- Closes one side of a 140 mm hub-motor wheel and carries the wheel on its fixed shaft. Two to a wheel, all alike; 200 a year.
- Datum: the wheel's axis, with z = 0 on the rim's side face and z outward.
- Rim: 106 mm bore, 120 mm outside, six M3 threads on a 113 mm circle. On the wheel's inner side its bore steps down to 102 mm at z = -6.
- Tyre: 120.1 mm bore, reaching over the cover's edge to z = 2.
- Bearing: 6804, 20 x 32 x 7, at z = 0 to 7. Its outer ring turns.
- Shaft seal or plug: 28 mm across, at z = 11 to 15.
- Brake disc on the inner side: 5 mm thick, at z = 8 to 13, floating on two flats 38 mm apart. It passes 5 Nm.
- Brake body on the inner side: 84 mm outside, from z = 6 outward, with a 50 mm bore around the hub.
- Motor winding: 90 mm across, reaching z = -3.5.
- Encoder ring on the outer side: 36 mm bore, 48 mm outside, glued to the cover's inner face at z = -2 to 0.
- Load: up to 650 N across each bearing, and 265 N along the axis.
- Dust from the floor must stay out of the motor, at the rim joint too.

Bearing and rim must share one axis, so this is a turned part. Spigot and bearing seat are cut in one chucking from 6061 bar, then the flats and screw holes are milled.

The spigot is 105.95 mm in the 106 mm bore and 5.6 mm long. It holds a groove for a 102 x 2 O-ring. The groove's 102.9 mm floor leaves 1.55 mm for the 2 mm cord, a squeeze of 22%. Inside, the spigot is bored to 96 mm to clear the winding by 3 mm.

The bearing seat is 31.98 mm, tight because the outer ring turns, and ends at a shoulder at z = 7. The seal's 28 mm bore goes on from there. The flats start at z = 7.5, beyond the bearing, where the wall is still 5 mm. The web is 4 mm thick and the hub 44 mm across.

The model, in CadQuery:

```python
"""Wheel cover. Bearing housing and side of the wheel; z = 0 bears on the rim."""

from math import cos, radians, sin
import cadquery as cq

CLEAR = {3: 3.4, 4: 4.5, 5: 5.5, 6: 6.6, 8: 9, 12: 13}  # clearance holes


def ring(d, count, first=0):
    """Spots evenly spaced on a pitch circle."""
    return [(d / 2 * cos(a), d / 2 * sin(a)) for k in range(count) for a in [radians(first + 360 * k / count)]]


RIM_D = 120
RIM_BORE = 106
COVER_SCREWS = ring(113, 6, 30)
BEARING_D = 32
BEARING_W = 7
BEARING_SEAT = BEARING_D - 0.02  # N7: the outer ring turns
SEAL_D = 28
HUB_D = 44
HUB_H = 15
HUB_FLATS, HUB_FLAT_Z = 38, 7.5  # they turn the brake disc
WEB_T, SPIGOT_D, SPIGOT_H, SPIGOT_BORE = 4, RIM_BORE - 0.05, 5.6, 96
GROOVE_D = 102.9
GROOVE_W = 2.6
GROOVE_Z = -2.8


def turned(points):
    """Revolves a half section of (diameter, z) points about z."""
    return cq.Workplane("XZ").polyline([(d / 2, z) for d, z in points]).close().revolve(360, (0, 0), (0, 1))


spigot, low, high = SPIGOT_D, GROOVE_Z - GROOVE_W / 2, GROOVE_Z + GROOVE_W / 2
cover = turned([
    (SPIGOT_BORE, -SPIGOT_H), (spigot - 0.8, -SPIGOT_H), (spigot, 0.4 - SPIGOT_H), (spigot, low), (GROOVE_D, low), (GROOVE_D, high), (spigot, high),
    (spigot, 0), (RIM_D, 0), (RIM_D, WEB_T - 0.5), (RIM_D - 1, WEB_T), (HUB_D, WEB_T), (HUB_D, HUB_H - 1), (HUB_D - 2, HUB_H),
    (SEAL_D + 1, HUB_H), (SEAL_D, HUB_H - 0.5), (SEAL_D, BEARING_W), (BEARING_SEAT, BEARING_W), (BEARING_SEAT, 0.5), (BEARING_SEAT + 1, 0), (SPIGOT_BORE, 0),
])
screw_holes = cq.Workplane("XY").pushPoints(COVER_SCREWS).circle(CLEAR[3] / 2).extrude(WEB_T)
flats = (
    cq.Workplane("XY", origin=(0, 0, HUB_FLAT_Z))
    .pushPoints([(s * (HUB_FLATS / 2 + 3), 0) for s in (1, -1)])
    .rect(6, HUB_D)
    .extrude(HUB_H)
)

result = cover.cut(screw_holes).cut(flats)
```
